Two slotted optical switches mark the ends of a robot's vertical travel. This part rides on the lift carriage's cable bracket and interrupts their beams.

Measured from the bracket's face and its two M3 threads, which stand one above the other, 16 mm apart:

- The slots' centre plane is 12 mm to one side of the threads. Each slot is 4 mm wide and open at top and bottom.
- The beam crosses 5 mm off the face. The slot's floor is 9.2 mm off.
- The switch bodies come within 2.5 mm of the face and reach 6 mm to each side of the slot's centre.
- The beam must stay broken for at least the last 10 mm of downward travel, with the lower switch's beam 2.3 mm below the middle between the threads at the bottom.
- Speed 254 mm/s, no contact allowed; 300 a year.

A thin vane must run in a 4 mm slot without touching. I laser-cut the flag from 1.2 mm 5052 sheet and fold it once. The vane then has 1.4 mm of air on each side, and its base passes under the switch bodies with 1.3 mm to spare.

The vane stands 8 mm off the bracket. That carries it 3 mm past the beam and leaves 1.2 mm to the slot's floor, so small errors in the bracket do no harm either way.

Its length is 26 mm. At the bottom of travel the lower edge is 13 mm below the middle, 10.7 mm below the beam, so the switch stays dark over the last 10.7 mm. The same length gives room for both screws in the base.

The inner bend radius equals the sheet's thickness, which 5052-H32 takes without cracking. Two plain 3.4 mm holes are enough.

The model, in OpenSCAD:

```openscad
// Home flag.

$fn = 96;
eps = 0.01;

COVER_T = 1.2;
VANE_OFF = 12;  // the flag's vane beside its screws
CLEAR = 3.4;    // M3
FLAG_SCREWS = [[0, -8], [0, 8]];

t = COVER_T;
root = 1.5 * t - VANE_OFF;
end = 5;
width = 26;
corner = 2;
high = 8;

function arc(r, centre, from, to, n = 24) =
    [for (i = [0:n]) let (a = from + (to - from) * i / n)
        centre + r * [cos(a), sin(a)]];

module outline() {
    hull() {
        translate([root, -width / 2]) square([1, width]);
        for (side = [-1, 1])
            translate([end - corner, side * (width / 2 - corner)]) circle(corner);
    }
}

// A screw's clearance hole.
module clearance(d, depth) {
    translate([0, 0, -eps]) cylinder(d = d, h = depth + 2 * eps);
}

// A flange along y, bent up towards +x at a radius of t; high is measured outside.
module lip(t, length, high) {
    rotate([90, 0, 0])
        linear_extrude(length, center = true)
            polygon(concat(
                [[-eps, 0]],
                arc(2 * t, [0, 2 * t], -90, 0),
                [[2 * t, high], [t, high]],
                arc(t, [0, 2 * t], 0, -90),
                [[-eps, t]]
            ));
}

difference() {
    union() {
        linear_extrude(t) outline();
        translate([root, 0, 0]) mirror([1, 0, 0]) lip(t, width, high);
    }
    for (at = FLAG_SCREWS)
        translate(at) clearance(CLEAR, t);
}
```
